Trowel blades are thin, 260 × 140 × 2 mm, and need a stiffener between blade and arm. Blade and stiffener are thrown away together when worn. New machines alone take 1,600 a year, and spares come on top.

Datum: the blade's middle, 235 mm from the rotor's shaft; outward is positive. The arm above is a 22 mm hexagon with a flat underside 20 mm above the blade's top. It ends at +15 and has two 8.5 mm holes, at −65 and −17, for bolts from above. The blade has countersunk 6.1 mm holes at −93, 0 and +93, all on the arm's centreline.

At worst the whole rotor stands on this one blade's tip, at +130, with 721 N. It runs in wet, abrasive concrete, and the bolts must come out on site.

Most of the length is plain bar, so it is sawn from bright S355, 15 × 20 mm, and zinc plated. The 20 mm height fills the gap between blade and arm exactly.

The tip load bends the bar over the arm's end: 721 N × 115 mm = 83 N m. Standing on edge, the section has a modulus of 1,000 mm³, so the stress there is 83 MPa; even a section cut by an 8 mm thread would stay below 180. The bar is 210 mm long and supports the blade to within 25 mm of each end.

Two M8 threads go right through at −65 and −17, so the bolts need no nuts down in the concrete. Three 6.1 mm holes take the blade's rivets. They are countersunk to 8.8 mm on top, because two of the rivets lie under the arm and must end flush. One jig drills all five holes.

The model, in CadQuery:

```python
"""Backing bar. z runs outward from the blade's middle, and y upward from half the bar's height."""

import cadquery as cq

BLADE = (260, 140, 2)
BLADE_START = 105
BLADE_MIDDLE = BLADE_START + BLADE[0] / 2
BAR, BLADE_BOLTS, RIVETS = (210, 15, 20), (170, 218), [BLADE_MIDDLE + k * 93 for k in (-1, 0, 1)]
BOLT_D = 8
RIVET_D, RIVET_SINK = 6, 8.8

result = (
    cq.Workplane("XY")
    .box(BAR[1], BAR[2], BAR[0])
    .copyWorkplane(cq.Workplane("ZX", origin=(0, BAR[2] / 2, 0)))
    .pushPoints([(r - BLADE_MIDDLE, 0) for r in BLADE_BOLTS])
    .hole(BOLT_D)
    .pushPoints([(r - BLADE_MIDDLE, 0) for r in RIVETS])
    .cskHole(RIVET_D + 0.1, RIVET_SINK, 90)
)
```
